- Closes the filling end of a soft rubber oil bladder inside the handle of a hydraulic hand tool.
- The bladder ends in a tail of NBR rubber with a Ø6 bore, 10 long, and Ø9.6 outside.
- Around the tail is a steel tube with a Ø21 bore. The bladder moves in it as it empties and fills, so nothing on the plug may cut rubber.
- The oil has almost no pressure, but it must not seep out or let air in, whichever way up the tool is held.
- For topping up, the plug is pulled out and pushed back by hand, without any other loose part.
- 5,000 a year, in mineral oil.

The rubber itself can do the sealing, so I use a barbed plug with no clamp or thread. It is turned in one piece from free-cutting steel bar, then tumbled so that no sharp edge can cut the bladder.

A cone leads from Ø5, which enters the Ø6 bore freely, up to a barb of Ø7.6. The barb stretches the tail by 27% and makes the seal. It is only 1 mm long at full size, so the plug still goes in by hand. Behind it the neck drops squarely to Ø6.6. The tail closes on that step, which holds the plug, and stays 10% stretched on the neck as a second seal.

The nose is 10 mm long, like the tail's bore. A head, Ø10 x 3 mm, stops against the tail's end and gives fingers something to pull. It hardly stands out past the Ø9.6 rubber and stays well clear of the tube.

The part in CadQuery (millimetres):

```python
"""Fill plug."""

import cadquery as cq

TAIL_BORE = 6
TAIL_L = 10
PLUG_D, PLUG_BARB, PLUG_HEAD, PLUG_HEAD_H = 6.6, 7.6, 10, 3

plug = (
    cq.Workplane("XZ")
    .moveTo(0, -PLUG_HEAD_H)
    .lineTo(PLUG_HEAD / 2, -PLUG_HEAD_H)
    .lineTo(PLUG_HEAD / 2, 0)
    .lineTo(PLUG_D / 2, 0)
    .lineTo(PLUG_D / 2, TAIL_L / 2)
    .lineTo(PLUG_BARB / 2, TAIL_L / 2)
    .lineTo(PLUG_BARB / 2, TAIL_L / 2 + 1)
    .lineTo((TAIL_BORE - 1) / 2, TAIL_L)
    .lineTo(0, TAIL_L)
    .close()
    .revolve(360, (0, 0, 0), (0, 1, 0))
)

result = plug
```
